This part closes the top of a small humanoid robot's chest and holds the two arm actuators and the neck servo. Datum: centre of its top face; x sideways, y rearward, z up.

- Arm actuators: flat outer faces at x = ±51, axes along x at y 0, z −17. Each has a Ø15 boss 2 high, and a Ø20 disc that turns from 2.55 outside the face. One screw pilot lies 27.2 below the axis. A bracket from the chest plates holds the inner face, at x = ±14, with four screws. Stall torque 1.67 N m.
- Neck servo: hangs on two M2 pillars at x 0, y −11.6 and 16.2. Its Ø11.6 boss at y −3 and Ø5.6 boss at y 3.6 rise 1.8 above the datum.
- Chest plates: tapped M2 tabs underneath at x ±46, y ±12. The plates' inner faces stand at y ±18.5; the rear one is cut away round the neck, over x ±8.
- Covers continue the side faces, x ±52.5, from y ±18.6.
- Indoor use; 2,000 a year.

The actuators want a wall on each side and the neck wants a roof, so one U of folded sheet does all three and keeps both axes in line. I use 5052-H32, laser-cut, folded and powder-coated.

The turning disc sets the thickness. It starts 2.55 mm outside the actuator's face, so a 1.5 mm wall leaves 1.05 mm under it. The window round the boss keeps 8.5 mm from the axis, 1 mm clear. It is square above and pointed below. The lone screw, 27.2 mm from the axis, can't hold the actuator alone: at stall the actuator would swing round it until the boss met the window, and screw and boss would then see 61 N each. The inner bracket's four screws, each 10.2 mm from their middle, take the stall torque at 41 N apiece.

The top is 36.6 mm deep, to pass between the plates. The rear neck pillar at y 16.2 would sit too near that edge, so a 12 mm wide lobe carries the sheet out to y 20. The holes over the tabs are 2.6 mm for M2 screws, because the tabs' positions depend on bends.

CAD program (CadQuery, mm):

```python
"""Deck. Top deck and both side walls. The shoulder servos' collars look through the sides, the neck servo's through the top.
The origin lies 88 below the brief's datum: the top face is at z = 88."""

import math
import cadquery as cq

SHEET = 1.5  # brackets, deck and feet
SEAM_GAP = 0.2  # where a free edge meets another wall
M2_CLEAR = 2.3
M2_LOOSE = 2.6
CASE_FACE = 18.5  # from the middle to each screwing face
CASE_ROW, CASE_PITCH = 20, 7.2
SHOULDER_Z = 71
SIDE_X, DECK_Z, WAIST_Z = 52.5, 88, 35
DECK_HALF = CASE_FACE - SEAM_GAP
SIDE_WINDOW = 17  # square above, pointed below
DECK_SCREW, DECK_HOLE = (46, 12), (7.7, 1.7)
NECK_Y = -3
MICRO_HOLES = (-8.6, 19.2)
MICRO_COLLAR_D = 11.6
MICRO_GEAR = (6.6, 5.6)
DECK_LOBE = (12, 7.6)


def cos(angle):
    return math.cos(math.radians(angle))


def tan(angle):
    return math.tan(math.radians(angle))


def both(*corners):
    """Half an outline and its mirror image in the y axis."""
    return [*corners, *[(-x, y) for x, y in corners[::-1] if x]]


def either(half):
    return -half, half


BEND = 2 * SHEET  # outside radius
DECK_SCREWS = [(x, y) for x in either(DECK_SCREW[0]) for y in either(DECK_SCREW[1])]
NECK_SCREWS = [(0, NECK_Y + y) for y in MICRO_HOLES]

# the bent sheet
inside = (
    cq.Workplane("XY", origin=(0, 0, WAIST_Z))
    .rect(2 * (SIDE_X - SHEET), 2 * DECK_HALF)
    .extrude(DECK_Z - WAIST_Z - SHEET)
    .edges("|Y and >Z")
    .fillet(BEND - SHEET)
)
deck = (
    cq.Workplane("XY", origin=(0, 0, WAIST_Z))
    .rect(2 * SIDE_X, 2 * DECK_HALF)
    .extrude(DECK_Z - WAIST_Z)
    .edges("|Y and >Z")
    .fillet(BEND)
    .cut(inside)
    .edges("|X")
    .edges("<Z")
    .fillet(1)
)

# the top, with a lobe around the neck servo's far screw
lobe = (
    cq.Workplane("XY", origin=(0, 0, DECK_Z - SHEET))
    .pushPoints([NECK_SCREWS[1]])
    .rect(*DECK_LOBE)
    .extrude(SHEET)
    .edges("|Z")
    .fillet(2.5)
)
deck = (
    deck.union(lobe)
    .copyWorkplane(cq.Workplane("XY", origin=(0, 0, DECK_Z)))
    .pushPoints([(0, NECK_Y)])
    .hole(MICRO_COLLAR_D + 0.6, SHEET)
    .pushPoints([(0, NECK_Y + MICRO_GEAR[0])])
    .hole(MICRO_GEAR[1] + 0.8, SHEET)
    .pushPoints(DECK_SCREWS + NECK_SCREWS)
    .hole(M2_LOOSE, SHEET)
    .pushPoints([(x, DECK_HOLE[1]) for x in either(DECK_HOLE[0])])
    .hole(M2_CLEAR, SHEET)
)

# the sides
half = SIDE_WINDOW / 2
window = (
    cq.Workplane("YZ", origin=(0, 0, SHOULDER_Z))
    .polyline(both((half, half), (half, -half * tan(22.5)), (0, -half / cos(45))))
    .close()
    .extrude(SIDE_X + 1, both=True)
    .edges("|X and (not <Z)")
    .fillet(1)
    .edges("<Z")
    .fillet(0.8)
)
side_holes = (
    cq.Workplane("YZ", origin=(0, 0, SHOULDER_Z - CASE_ROW - CASE_PITCH))
    .circle(M2_CLEAR / 2)
    .extrude(SIDE_X + 1, both=True)
)

result = deck.cut(window).cut(side_holes)
```
